- Backbone of a lever stapler; it slides 3 mm vertically in a housing.
- Datum: centreline; height from the sole, frame lowest; depth forward from the staple channel's front wall.
- Lever, 10 mm wide: 6 mm fulcrum pin at depth 42, height 150.2; 980 N upward.
- Yoke: tongue 8.92 wide, 19 high, lower end at height 93.4 at rest; 31.6 mm maximum travel down. It bears at depths 13.8 and 27.15.
- Eccentric: 13.95 mm journal at height 20, clamped from below by an M5 set screw at depth 20.5. Hubs 26 mm across thrust at depth 13.63.
- Nozzle plate: face at depth 2.8, M3 screws at ±11.5, height 5.5.
- Two springs, 53 N each: ±13.8, depth 5.5, height 162.8.
- Cover pegs, 8.9 mm: both sides, depth 20.2, heights 126 and 158.
- Height block, 17.3 mm square, at height 48.5, moves 1.5 mm sideways; carries 400 N.
- Housing ribs 36.5 mm apart; 15 mm washers hold from behind at ±28.7, height 88. The rear housing's ribs, which steady the frame from behind, end at depth 0, at ±22.1, heights 94 to 108.
- 4,000 a year.

All the driving forces close through this piece, and it has many faces at different depths. Die-cast A380 gives the shape, and milling and drilling give the fits.

The body is 36 mm wide and 13.1 mm deep. It is pocketed from the front down to a 3.5 mm web, which keeps the walls even. The guide slot is 9 mm wide and 50.6 mm high. Less the 19 mm tongue, that leaves 31.6 mm, so its lower end is the yoke's last stop.

Two arms carry the fulcrum pin, with about 4.3 mm of metal each side of the lever. The 980 N bends them at their root, so they run out in a 15 mm radius.

The thrust pad and the two feet for the nozzle plate are cast with stock and milled to depth. Thin lugs take the spring hooks in 2.5 mm holes. A wide pocket lets the height block move sideways while it carries the frame. Side wings 3.5 mm thick reach under the washers.

The part in FreeCAD (millimetres):

```python
"""Frame."""

import FreeCAD as App
import Part
from FreeCAD import Vector
from math import atan2, cos, degrees, radians, sin, sqrt, tan

DRAFT = 0.7
PRESS = -0.02
FULCRUM_D = 6
WASHER_Z = 88
GUIDE_PLAY = 0.15
POST_X, POST_Z = 22.1, 99.5  # the frame's posts lean on the rear housing
PLATE_T = 2.8
PLATE_SCREWS = [(-11.5, 5.5), (11.5, 5.5)]
HOOK_T = 4
SPACER_T = 4
HOLDER_T = 8.6
HOOK_Y, HUB_D, HUB_PLAY = -1, 26, 0.03
HOLDER_Y = HOOK_Y + HOOK_T / 2 + SPACER_T + HOLDER_T / 2
THRUST_Y, FRAME_Y = HOLDER_Y + HOLDER_T / 2 + HUB_PLAY, HOLDER_Y + HOLDER_T / 2 + 0.3
SELECTOR_Z = 20
THROW = 1.25
SELECTOR_D = 14
PIVOT_Z = SELECTOR_Z - THROW
CRANK_R, CRANK_ANGLE, SHORT_LINK, YOKE_PIN_X = 32, 23, 26.5, 8.5
CRANK_X, CRANK_Z = CRANK_R * sin(radians(CRANK_ANGLE)), PIVOT_Z + CRANK_R * cos(radians(CRANK_ANGLE))
YOKE_Z = CRANK_Z + sqrt(SHORT_LINK**2 - (CRANK_X - YOKE_PIN_X) ** 2)
YOKE_TOP = 38
GUIDE_X = 4.5
TONGUE_Z = 19
CROSS_Y = 5.5
CROSS_UP = 9.5
SPRING_X = 13.8
LUG_Z = 160
LUG_HOLE_Z = 162.8
CROSS_Z = YOKE_Z + CROSS_UP
FULCRUM_Y, LEVER_ARM, LONG_LINK = 42, 39, 90.5
LEVER_REST = 38
LINK_Y = FULCRUM_Y - LEVER_ARM * cos(radians(LEVER_REST))
LINK_Z = CROSS_Z + sqrt(LONG_LINK**2 - (LINK_Y - CROSS_Y) ** 2)
FULCRUM_Z = LINK_Z - LEVER_ARM * sin(radians(LEVER_REST))
FRAME_X, FRAME_FRONT, FRAME_TOP, WEB, ARM_ROOT_R, MOST_STROKE = 18, 27, 166, 3.5, 15, 31.6
GUIDE_Z = YOKE_Z + TONGUE_Z - MOST_STROKE  # the yoke drives two hooks that clinch the staple; the guide's lower end stops it before their points can meet
LOCK_Y = 20.5
PEG_D = 9
PEG_DEPTH = 4.5
PEG_Y = 20.2
PEG_ZS = (126, 158)
KNOB_Z = 50
CAM = 1.5
BLOCK = 17
CAM_Z = KNOB_Z - CAM

X_AXIS, AFT, FORE = Vector(1, 0, 0), Vector(0, -1, 0), Vector(0, 1, 0)


def rect(u0, u1, v0, v1, r):
    """A rectangle with rounded corners."""
    return [
        (u0 + r, v0 + r, r, 180, 270),
        (u1 - r, v0 + r, r, 270, 360),
        (u1 - r, v1 - r, r, 0, 90),
        (u0 + r, v1 - r, r, 90, 180),
    ]


def wire(outline, y, inset=0):
    """Closed wire at y through arcs (x, z, radius, start angle, end angle), with lines between them."""
    arcs = []
    for x, z, r, a0, a1 in outline:
        r += inset if a1 < a0 else -inset  # hollow arcs grow, corners shrink
        arcs.append(
            [
                Vector(x + r * cos(radians(a)), y, z + r * sin(radians(a)))
                for a in (a0, (a0 + a1) / 2, a1)
            ]
        )
    edges = []
    for points, following in zip(arcs, arcs[1:] + arcs[:1]):
        edges.append(Part.Arc(*points).toShape())
        if points[2].distanceToPoint(following[0]) > 1e-6:
            edges.append(Part.LineSegment(points[2], following[0]).toShape())
    return Part.Wire(edges)


def drafted(outline, y, length, taper):
    """Solid that narrows from y on; a negative length goes to the rear."""
    inset = abs(length) * tan(radians(taper))
    return Part.makeLoft([wire(outline, y), wire(outline, y + length, inset)], True, True)


def peg(y, x, z, d0, d1, length):
    """Round boss with draft, towards the rear."""
    return Part.makeCone(d0 / 2, d1 / 2, length, Vector(x, y, z), AFT)


def selector_pocket(r):
    """Outline of the pocket around the selector's boss, with rounded corners."""
    boss = (SELECTOR_D + 7) / 2
    left, rib, right = -14.5 + r, -4 - r, -1.6 - r
    low, high = WEB + r, 36 - r
    down, up = sqrt((boss + r) ** 2 - rib**2), sqrt((boss + r) ** 2 - right**2)
    a0, a1 = degrees(atan2(down, -rib)), degrees(atan2(-up, -right))
    return [
        (left, low, r, 180, 270),
        (rib, low, r, 270, 360),
        (rib, SELECTOR_Z - down, r, 0, a0),
        (0, SELECTOR_Z, boss, 180 + a0, 180 + a1),
        (right, SELECTOR_Z + up, r, a1, 0),
        (right, high, r, 0, 90),
        (left, high, r, 90, 180),
    ]


def frame_casting():
    depth = FRAME_FRONT - FRAME_Y

    side_points = [
        (20, 120),
        (FRAME_FRONT, 120),
        (FRAME_FRONT, 133.5),
        (FULCRUM_Y + 7, FULCRUM_Z - 6),
        (FULCRUM_Y + 7, FULCRUM_Z + 6),
        (20, 167),
    ]
    side_wire = Part.makePolygon([Vector(-12, y, z) for y, z in side_points + side_points[:1]])
    arm_side = Part.Face(side_wire).extrude(Vector(24, 0, 0))
    root = Vector(0, FRAME_FRONT, 133.5)
    arm_side = arm_side.makeFillet(
        ARM_ROOT_R, [e for e in arm_side.Edges if e.CenterOfMass.distanceToPoint(root) < 0.01]
    )
    arm_side = arm_side.makeFillet(
        7,
        [
            e
            for e in arm_side.Edges
            if e.CenterOfMass.y > FULCRUM_Y + 7 - 0.01 and abs(e.CenterOfMass.x) < 0.01
        ],
    )
    inset = 40 * tan(radians(DRAFT))
    arm = Part.makeWedge(
        -10.3, FRAME_Y + 1, 118, 118 + inset, -10.3 + inset,
        10.3, FRAME_Y + 41, FRAME_TOP - 1, FRAME_TOP - 1 - inset, 10.3 - inset,
    ).common(arm_side)

    body = drafted(rect(-FRAME_X, FRAME_X, 0, FRAME_TOP, 2), FRAME_Y, depth, 1)
    body = body.fuse(drafted(rect(-23.6, 23.6, WASHER_Z - 11, POST_Z + 5.5, 2), FRAME_Y, WEB, 2))

    # Pockets of one side: around the selector's boss, beside the guide and beside the arm
    outlines = [
        selector_pocket(1.2),
        rect(-14.7, -9.2, GUIDE_Z, 110, 1.2),
        rect(-13.8, -10.4, 113, FRAME_TOP - WEB, 1.2),
    ]
    for outline in outlines:
        pocket = drafted(outline, FRAME_FRONT, WEB - depth, 1.5)
        body = body.cut(pocket).cut(pocket.mirror(Vector(0, 0, 0), X_AXIS))

    cam_pocket = rect(-14.5, 14.5, CAM_Z - BLOCK / 2 - 0.2, CAM_Z + BLOCK / 2 + 0.2, 2)
    body = body.cut(drafted(cam_pocket, FRAME_FRONT, WEB - depth, DRAFT))
    body = body.fuse(arm)
    body = body.cut(drafted(rect(-5.85, 5.85, YOKE_Z + YOKE_TOP + WEB, 180, 4), 55, -42, DRAFT))

    # Thrust pad for the hubs and feet for the front plate, both with stock; lugs for the springs, and posts
    body = body.fuse(peg(FRAME_Y, 0, SELECTOR_Z, HUB_D + 2, HUB_D + 1.8, FRAME_Y - THRUST_Y + 0.4))
    for x, z in PLATE_SCREWS:
        body = body.fuse(peg(FRAME_Y, x, z, 7.2, 6.6, FRAME_Y - PLATE_T + 0.4))
    for side in (-1, 1):
        lug = rect(side * SPRING_X - 1.6, side * SPRING_X + 1.6, LUG_Z - 0.1, FRAME_TOP - 0.2, 0.8)
        post = rect(side * POST_X - 1.5, side * POST_X + 1.5, POST_Z - 4, POST_Z + 4, 0.8)
        body = body.fuse(drafted(lug, FRAME_Y, -(FRAME_Y - CROSS_Y + 3.5), 1))
        body = body.fuse(drafted(post, FRAME_Y, -(FRAME_Y - GUIDE_PLAY), 1))
    return body


def guide_outline():
    return rect(-GUIDE_X, GUIDE_X, GUIDE_Z, YOKE_Z + YOKE_TOP, 2.7)


part = frame_casting()

# Guide and selector bore
part = part.cut(Part.Face(wire(guide_outline(), FRAME_Y - 14)).extrude(Vector(0, 28, 0)))
part = part.cut(Part.makeCylinder(SELECTOR_D / 2, 28, Vector(0, FRAME_Y - 14, SELECTOR_Z), FORE))

# Thrust pad and feet, faced to size
part = part.cut(Part.makeCylinder((HUB_D + 2.5) / 2, 1, Vector(0, THRUST_Y, SELECTOR_Z), AFT))
for x, z in PLATE_SCREWS:
    part = part.cut(Part.makeCylinder(4, 1, Vector(x, PLATE_T, z), AFT))

# Fulcrum and spring holes
part = part.cut(
    Part.makeCylinder((FULCRUM_D + PRESS) / 2, 40, Vector(-20, FULCRUM_Y, FULCRUM_Z), X_AXIS)
)
part = part.cut(Part.makeCylinder(2.5 / 2, 40, Vector(-20, CROSS_Y, LUG_HOLE_Z), X_AXIS))

# Peg holes in both sides
for z in PEG_ZS:
    for side in (-1, 1):
        outwards = Vector(side, 0, 0)
        bottom = Vector(side * (FRAME_X - PEG_DEPTH), PEG_Y, z)
        peg_hole = Part.makeCylinder(PEG_D / 2, PEG_DEPTH + 1, bottom, outwards).fuse(
            Part.makeCone(PEG_D / 2, 0, 0.3 * PEG_D, bottom, Vector(-side, 0, 0))
        )
        part = part.cut(peg_hole)

# Plate screws and lock
for x, z in PLATE_SCREWS:
    part = part.cut(Part.makeCylinder(1.5, 15, Vector(x, PLATE_T, z), FORE))
part = part.cut(Part.makeCylinder(2.5, SELECTOR_Z, Vector(0, LOCK_Y, 0)))

result = part.removeSplitter()
Part.show(result)
```
